One half of a gripper finger's first phalanx, split lengthwise at z = 0; this half lies at negative z. Origin on the base axis; x toward the palm, y toward the knuckle at y 62.

- Base: bronze bush 7.04 mm outside, pressed into a 7 mm hole, 2.5 long, from z −7 to −9.5. Inside it, the seat's ears and a crank fill z ±6.8.
- Knuckle: 4 mm axle ending at z −7.2, held by an M2.5 countersunk screw. The next phalanx's tongue reaches z −4.2. It holds the coupler's upper pin, the lever pin, 2.5 mm by 8 long and 5.5 mm from the axle, which swings from 225° to 135° and must not slide out toward us. Its heel stops on our back edge, 123° from x.
- A 3 mm coupler moves along the seam. An 8 mm spring round it, at x −2.2, pushes on us at y 49.
- Tip link, 2 mm thick at z −5.8, on a 2.5 mm pin at (−1.24, 68.38) with a 4 mm collar.
- Other half: 2.5 mm dowel at (5.7, 27.2); M1.6 screws at (−6.2, 28), threaded here, and (−7.2, 50.8), headed here.
- Rubber pad on the palm side, 2 mm peg at y 36, z −3.5.

This half carries 525 N between base and knuckle. 600 a year.

The coupler, spring and link all run inside, so the shell is milled from the seam, where every room but one is open to the cutter. The link's slot in the palm wall lies under 4.4 mm of metal and is milled from the palm side. 7075 gives strength in thin walls.

The side is 9.5 mm out and the room 7 mm deep, which leaves a 2.5 mm side wall. The back wall grows from about 1.3 mm to 1.6 just short of the knuckle; round the knuckle, where the heel stops, it is 1.3 again. The room is open at the root, for the ears and crank.

A rib from y 49 to 52.7 seats the spring and holds the upper screw. Its lane is 1.7 mm deep, 0.2 mm more than half the coupler. A solid block on the palm side takes the dowel.

At the knuckle a boss reaches in to z −4.4, 0.2 mm from the tongue, and carries the axle. Beside it, a slot 2.6 mm wide passes the link. The anchor pin's collar sinks 1.5 mm into the lug from inside. Anchor pin and dowel have 0.02 mm of play for retaining compound, since a hard pin pressed in could crack 7075. The base bush is pressed, by 0.04 mm: its thin bronze wall gives, and the rim of its hole sees about 160 MPa, a third of the yield.

The model, in CadQuery:

```python
"""Proximal left."""

import math
import cadquery as cq


def polar(radius, angle, centre=(0, 0)):
    return centre[0] + radius * math.cos(math.radians(angle)), centre[1] + radius * math.sin(math.radians(angle))


CLEARANCE = {1.6: 1.8, 2: 2.2, 2.5: 2.7, 3: 3.4, 6: 6.6}
COUNTERBORE = {1.6: 3.2, 2: 4.1, 6: 10.4}
COUNTERSINK = 2.24  # head of ISO 10642, in diameters
LEAD_IN = 0.3
SEAM = 0.3  # width of the groove along the seam; each half's edge is broken by half of it
BONDED = 0.02  # in 7075, which could crack round a hard pin pressed in, pins slide in and take retaining compound
SHELL_DOWEL_D = 2.5
SHELL_DOWEL_LENGTH = 6
DOWEL_SPARE = 0.6
SHELL_DOWEL_HOLE = SHELL_DOWEL_LENGTH / 2 + DOWEL_SPARE
PROXIMAL = 62
PROXIMAL_HALF = 9.5
ROOM_HALF = 7
TONGUE_HALF = 4.2
LANE_HALF = 1.7
SIDE_PLAY = 0.2
EDGE = 0.8  # chamfer round the sides of the phalanges
ROOT_R, LUG_R, PROXIMAL_FACE, SHELL_WALL = 8.5, 10, 8.5, 1.3
BACK_WALL_FROM, BACK_WALL_INSIDE, PALM_WALL_FROM, PALM_WALL_TO, STOP_ANGLE = 13.5, (-7.3, -8.4), 24.5, 54.5, 123
SHELL_DOWEL = (5.7, 27.2)
SHELL_SCREW = (-6.2, 28)
RIB_FROM, RIB_TO, RIB_SCREW, OIL_HOLE, OIL_HOLE_D = 49, 52.7, (-7.2, 50.8), (-3, 50.8), 1.6
LINK_SLOT_FROM, LINK_SLOT_DEPTH = 48.5, 2.5
LUG_HOLE, LUG_ARC_R, LUG_ARC, LUG_ARC_WIDTH, LUG_ARC_DEPTH = polar(6.8, 22, (0, PROXIMAL)), 6.2, (-80, -5), 1.1, 0.5
FINGER_SCREW_SUNK, FINGER_THREAD, FINGER_SCREW_RELIEF = 1.7, 5.5, 2.2
PEG_D = 2
PEG_Z = 3.5
PEG_HOLE = 2
PROXIMAL_PEG = 36
BASE_BUSH = 7
BUSH_LENGTH = 2.5
AXLE_D = 4
AXLE_HALF = 7.2
AXLE_BOSS = 6.2
LINK_PIN = 2.5
PIN_SEAT = LINK_PIN + BONDED
ANCHOR_SEAT, ANCHOR_SEAT_DEPTH = 4, 1.5  # the anchor pin's collar is sunk in the lug from inside
LAND_R, LAND_OFFSET = 3.8, 2.2  # a land on each axle boss shuts in the lever pin over its whole swing
ANCHOR_R = 6.5
ANCHOR_ANGLE = 101
ANCHOR_PIN = polar(ANCHOR_R, ANCHOR_ANGLE, (0, PROXIMAL))


def rounded(height, *corners):
    """A block on z = 0 with upright edges at corners (x, y) or (x, y, radius)."""
    block = cq.Workplane("XY").polyline([corner[:2] for corner in corners]).close().extrude(height)
    for x, y, *radius in corners:
        if radius:
            corner = cq.selectors.NearestToPointSelector((x, y, height / 2))
            block = block.edges("|Z").edges(corner).fillet(radius[0])
    return block


def taut(*circles):
    """An outline drawn taut, anticlockwise, round circles (x, y, radius); a negative radius is a hollow, 0 a sharp corner."""
    spans = []
    for (x0, y0, r0), (x1, y1, r1) in zip(circles, circles[1:] + circles[:1]):
        normal = math.degrees(math.atan2(y1 - y0, x1 - x0) - math.acos((r0 - r1) / math.hypot(x1 - x0, y1 - y0)))
        spans.append((polar(r0, normal, (x0, y0)), polar(r1, normal, (x1, y1))))
    outline = cq.Workplane("XY").moveTo(*spans[0][0])
    for (_, end), (onward, _) in zip(spans, spans[1:] + spans[:1]):
        outline = outline.lineTo(*end)
        if math.dist(end, onward) > 1e-6:
            outline = outline.tangentArcPoint(onward, relative=False)
    return outline.close()


def bore(part, spots, z, way, diameter, depth, lead=0):
    """Upright holes with a 45 degree lead-in, from a face at z that looks up (1) or down (-1)."""
    inward = cq.Vector(0, 0, -way)
    for x, y in spots:
        mouth = cq.Vector(x, y, z)
        part = part.cut(cq.Workplane(obj=cq.Solid.makeCylinder(diameter / 2, depth, mouth, inward)))
        if lead:
            part = part.cut(cq.Workplane(obj=cq.Solid.makeCone(diameter / 2 + lead, diameter / 2, lead, mouth, inward)))
    return part


def counterbore(part, spots, z, way, size, seat, depth):
    part = bore(part, spots, z, way, COUNTERBORE[size], seat)
    return bore(part, spots, z, way, CLEARANCE[size], depth)


def countersink(part, spots, z, way, size, depth):
    return bore(part, spots, z, way, CLEARANCE[size], depth, (COUNTERSINK * size - CLEARANCE[size]) / 2)


def back_wall(y):
    """The inside of the proximal phalanx's back, at that distance from the base."""
    at_root, at_knuckle = BACK_WALL_INSIDE
    return at_root + (at_knuckle - at_root) * y / PROXIMAL


def proximal_shell():
    """What the two halves of the proximal phalanx share; the seam lies on z = 0."""
    knuckle, palm_wall, far = (0, PROXIMAL), PROXIMAL_FACE - 1.5, LUG_R + 2
    screw_x, screw_y = SHELL_SCREW
    fork = [(-far, BACK_WALL_FROM), (-far, -far), (far, -far), (far, PALM_WALL_FROM), (3.2, PALM_WALL_FROM, 1.5), (3.2, 30, 1.5), (palm_wall, 30, 2.1)]
    mouth = [(palm_wall, PALM_WALL_TO), (far, PALM_WALL_TO), (far, PROXIMAL + far), polar(far + 2, STOP_ANGLE, knuckle), polar(LUG_R - SHELL_WALL - 1, STOP_ANGLE, knuckle)]

    shell = taut((0, 0, ROOT_R), (PROXIMAL_FACE + 8, PROXIMAL - 7.4, -8), (*knuckle, LUG_R)).extrude(PROXIMAL_HALF)
    shell = shell.faces(">Z").edges().chamfer(EDGE)
    shell = shell.faces("<Z").edges().chamfer(SEAM / 2)

    # lane of the coupler
    shell = shell.cut(rounded(LANE_HALF, *fork, (palm_wall, PROXIMAL), (back_wall(PROXIMAL), PROXIMAL), (back_wall(BACK_WALL_FROM), BACK_WALL_FROM)))

    # fork, and the spring's room under the rib
    shell = shell.cut(rounded(
        ROOM_HALF, *fork, (palm_wall, RIB_FROM, 2.1), (back_wall(RIB_FROM), RIB_FROM, 2.1), (back_wall(screw_y + 2), screw_y + 2, 2.1), (screw_x + 2.1, screw_y + 2, 1.4),
        (screw_x + 2.1, screw_y - 2, 1.4), (back_wall(screw_y - 2), screw_y - 2, 2.1), (back_wall(BACK_WALL_FROM), BACK_WALL_FROM)))

    # knuckle; the back ends as the open stop
    shell = shell.cut(rounded(ROOM_HALF, (back_wall(RIB_TO), RIB_TO, 2.1), (palm_wall, RIB_TO, 1.6), *mouth, (back_wall(PROXIMAL), PROXIMAL)))
    shell = shell.cut(cq.Workplane("XY").moveTo(*knuckle).circle(LUG_R - SHELL_WALL).extrude(ROOM_HALF))

    # axle boss with its land
    slot = ROOM_HALF - TONGUE_HALF - SIDE_PLAY
    boss = taut((*knuckle, AXLE_BOSS / 2), (-LAND_OFFSET, PROXIMAL, LAND_R)).extrude(slot)
    shell = shell.union(boss.translate((0, 0, TONGUE_HALF + SIDE_PLAY)))

    # the links' slots run on down the palm side
    shell = shell.cut(
        cq.Workplane("YZ", origin=(PROXIMAL_FACE, RIB_TO + 1, ROOM_HALF - slot / 2))
        .slot2D(2 * (RIB_TO + 1 - LINK_SLOT_FROM), slot)
        .extrude(-LINK_SLOT_DEPTH)
    )

    first, last = LUG_ARC
    middle = (first + last) / 2
    inner, outer = LUG_ARC_R - LUG_ARC_WIDTH / 2, LUG_ARC_R + LUG_ARC_WIDTH / 2
    shell = shell.cut(
        cq.Workplane("XY", origin=(*knuckle, PROXIMAL_HALF))
        .moveTo(*polar(outer, first))
        .threePointArc(polar(outer, middle), polar(outer, last))
        .threePointArc(polar(LUG_ARC_WIDTH / 2, last + 90, polar(LUG_ARC_R, last)), polar(inner, last))
        .threePointArc(polar(inner, middle), polar(inner, first))
        .threePointArc(polar(LUG_ARC_WIDTH / 2, first - 90, polar(LUG_ARC_R, first)), polar(outer, first))
        .close()
        .extrude(-LUG_ARC_DEPTH)
    )

    shell = bore(shell, [(0, 0)], ROOM_HALF, -1, BASE_BUSH, BUSH_LENGTH, LEAD_IN)
    shell = bore(shell, [knuckle], TONGUE_HALF + SIDE_PLAY, -1, AXLE_D, AXLE_HALF - TONGUE_HALF - SIDE_PLAY, LEAD_IN)
    shell = countersink(shell, [knuckle], PROXIMAL_HALF, 1, 2.5, PROXIMAL_HALF - AXLE_HALF)
    shell = bore(shell, [ANCHOR_PIN, LUG_HOLE], PROXIMAL_HALF, 1, PIN_SEAT, PROXIMAL_HALF - ROOM_HALF, LEAD_IN)
    shell = bore(shell, [ANCHOR_PIN], ROOM_HALF, -1, ANCHOR_SEAT, ANCHOR_SEAT_DEPTH)
    shell = bore(shell, [OIL_HOLE], PROXIMAL_HALF, 1, OIL_HOLE_D, PROXIMAL_HALF, LEAD_IN)
    return shell.cut(cq.Workplane("YZ", origin=(PROXIMAL_FACE, PROXIMAL_PEG, PEG_Z)).circle(PEG_D / 2).extrude(-PEG_HOLE))


shell = proximal_shell().mirror("XY")
shell = bore(shell, [SHELL_SCREW], -LANE_HALF, 1, 1.6, PROXIMAL_HALF)
shell = bore(shell, [SHELL_SCREW], -PROXIMAL_HALF, -1, FINGER_SCREW_RELIEF, PROXIMAL_HALF - FINGER_THREAD)
shell = counterbore(shell, [RIB_SCREW], -PROXIMAL_HALF, -1, 1.6, FINGER_SCREW_SUNK, PROXIMAL_HALF)
shell = bore(shell, [SHELL_DOWEL], 0, 1, SHELL_DOWEL_D + BONDED, SHELL_DOWEL_HOLE, LEAD_IN)

result = shell
```
